A server sled is drawn out of its rack by a flat steel loop, and bare sheet is hard on the fingers. The loop's front bar needs a grip.

- Datum: X from the bar's front edge, positive toward the sled; Z from the sled's floor line; Y from the bar's middle.
- Bar: X 0 to 13, 1.5 mm thick, its rims at Z 1 to 2.5. Between the rims its web is sunk 1 mm, 8.5 mm wide at the mouth (X 2.5 to 11) and 5 mm at the bottom. The web may be pierced.
- The finger hole behind the bar is 59 mm wide and 22 mm deep; leave at least 18 mm of that depth.
- Room: Z -2 to 6, between the next sled and the network leads.
- Loads: 150 N pull toward the front, 100 N along Z.
- Flame class V-0, indoor use, must never work loose.
- 30,000 a year.

A grip that must never work loose is best moulded round the bar, so I insert-mould it in PC-ABS V0; a clipped pair of shells would need two mouldings and a joint under the fingers.

It wraps the bar fully, from 3 mm ahead of its front edge to 2 mm behind it, which leaves 20 mm for the fingers. In Z it runs from -1 to 4.5, inside the room given. That puts 2 mm of plastic above and below the rims, 3 mm over the sunk web and 1 mm under it. A pull presses the plastic against the bar's rear edge.

Two 3 mm holes in the web, 12 mm apart, fill with plastic and tie the upper and lower halves together, so the grip can't slide along the bar. The body is 28.5 mm wide, stepping to 25 mm at the front. The mould parts at Z 1.25, where rims and web share a level, with 2 degrees of draft each way. The long edges are rounded to 2.2 mm for the hand.

The part in FreeCAD (millimetres):

```python
"""Grip, drawn in the sled's coordinates: the bar's front edge lies at X -40 and its middle at Y 127; Z is the brief's."""

from math import radians, tan
import FreeCAD as App
import Part
from FreeCAD import Vector

T = 1.0
HANDLE_T, HANDLE_OUT, HANDLE_Y = 1.5, 40, (84, 170)
HANDLE_EYE, HANDLE_EYE_AT = (59, 22), (-16, 127)
HANDLE_RIM, BEAD_DEPTH, BEAD_SLOPE = 2.5, 1, 30  # the web between the two rims is sunk
GRIP_X, GRIP_W, GRIP_PAD_W, GRIP_Z = (-43, -25), 25, 28.5, (-1, 4.5)
GRIP_PARTING = T + (HANDLE_T - BEAD_DEPTH) / 2
GRIP_KEYS, GRIP_KEY_D = [(-33.3, HANDLE_EYE_AT[1] + y) for y in (-6, 6)], 3
GRIP_DRAFT = tan(radians(2))


def handle_bead(under):
    """The sunk web along the handle's front: the hollow in its upper face, or the swell of its underside."""
    loop = HANDLE_EYE_AT[1] - HANDLE_EYE[0] / 2 - HANDLE_Y[0]
    grow = under * HANDLE_T * tan(radians(BEAD_SLOPE / 2))
    front = loop / 2 - HANDLE_OUT
    top = T if under else T + HANDLE_T
    mouth = loop / 2 - (HANDLE_RIM - grow)
    floor = mouth - BEAD_DEPTH / tan(radians(BEAD_SLOPE))
    start = HANDLE_EYE_AT[1] - GRIP_PAD_W
    section = Part.makePolygon([
        Vector(front + x, start, top + z)
        for x, z in [(-mouth, 0), (-floor, -BEAD_DEPTH), (floor, -BEAD_DEPTH), (mouth, 0), (-mouth, 0)]
    ])
    return Part.Face(section).extrude(Vector(0, 2 * GRIP_PAD_W, 0))


def grip_insert():
    """The handle as it lies in the grip's mould: the press trims its rim 0.1 full."""
    rim, eye = -HANDLE_OUT - 0.1, HANDLE_EYE_AT[0] - HANDLE_EYE[1] / 2
    handle = Part.makeBox(
        eye - rim, 2 * GRIP_PAD_W, HANDLE_T, Vector(rim, HANDLE_EYE_AT[1] - GRIP_PAD_W, T)
    )
    handle = handle.fuse(handle_bead(True)).cut(handle_bead(False))
    for key_x, key_y in GRIP_KEYS:
        handle = handle.cut(
            Part.makeCylinder(GRIP_KEY_D / 2, GRIP_Z[1] - GRIP_Z[0], Vector(key_x, key_y, GRIP_Z[0]))
        )
    return handle


def drafted_pad(x, length, width, radius, end):
    """A pad with rounded corners, centred on x, that narrows from the parting to the height end."""
    dx, dy = length / 2 - radius, width / 2 - radius
    sections = []
    for z in (GRIP_PARTING, end):
        r = radius - abs(z - GRIP_PARTING) * GRIP_DRAFT
        arcs = [
            Part.makeCircle(r, Vector(x + i * dx, HANDLE_EYE_AT[1] + j * dy, z), Vector(0, 0, 1), a, a + 90)
            for i, j, a in [(1, 1, 0), (-1, 1, 90), (-1, -1, 180), (1, -1, 270)]
        ]
        edges = []
        for i, arc in enumerate(arcs):
            before = arcs[i - 1]
            edges.append(Part.makeLine(
                before.valueAt(before.LastParameter), arc.valueAt(arc.FirstParameter)
            ))
            edges.append(arc)
        sections.append(Part.Wire(edges))
    return Part.makeLoft(sections, True, True)


middle, y = GRIP_PARTING, HANDLE_EYE_AT[1]
step = GRIP_X[1] - 15  # where the wide pad begins

# both halves, two drafted pads that meet in a sharp corner
pads = [
    drafted_pad(x, length, width, radius, end)
    for end in (GRIP_Z[1], GRIP_Z[0])
    for x, length, width, radius in [
        (GRIP_X[0] + 10 / 2, 10, GRIP_W, 1),
        (GRIP_X[1] - 15 / 2, 15, GRIP_PAD_W, 1.5),
    ]
]

# above the handle the draft rounds that corner: a cone about each inner corner of the outline
bottom = T + HANDLE_T / 2  # within the handle's slot
neck = Part.makeBox(1, GRIP_W, GRIP_Z[1] - bottom, Vector(step, y - GRIP_W / 2, bottom))
height = GRIP_Z[1] - middle
for side in (-1, 1):
    neck = neck.cut(
        Part.makeCone(0, height * GRIP_DRAFT, height, Vector(step, y + side * GRIP_W / 2, middle))
    )

grip = pads[0].multiFuse(pads[1:] + [neck]).removeSplitter()

barrel = Part.makeBox(
    GRIP_X[1] - GRIP_X[0] + 0.2,
    HANDLE_Y[1] - HANDLE_Y[0],
    GRIP_Z[1] - GRIP_Z[0],
    Vector(GRIP_X[0] - 0.1, HANDLE_Y[0], GRIP_Z[0]),
)
barrel = barrel.makeFillet(
    2.2, [e for e in barrel.Edges if abs(e.tangentAt(e.FirstParameter).y) > 0.9]
)

result = grip.common(barrel).cut(grip_insert()).removeSplitter()
Part.show(result)
```
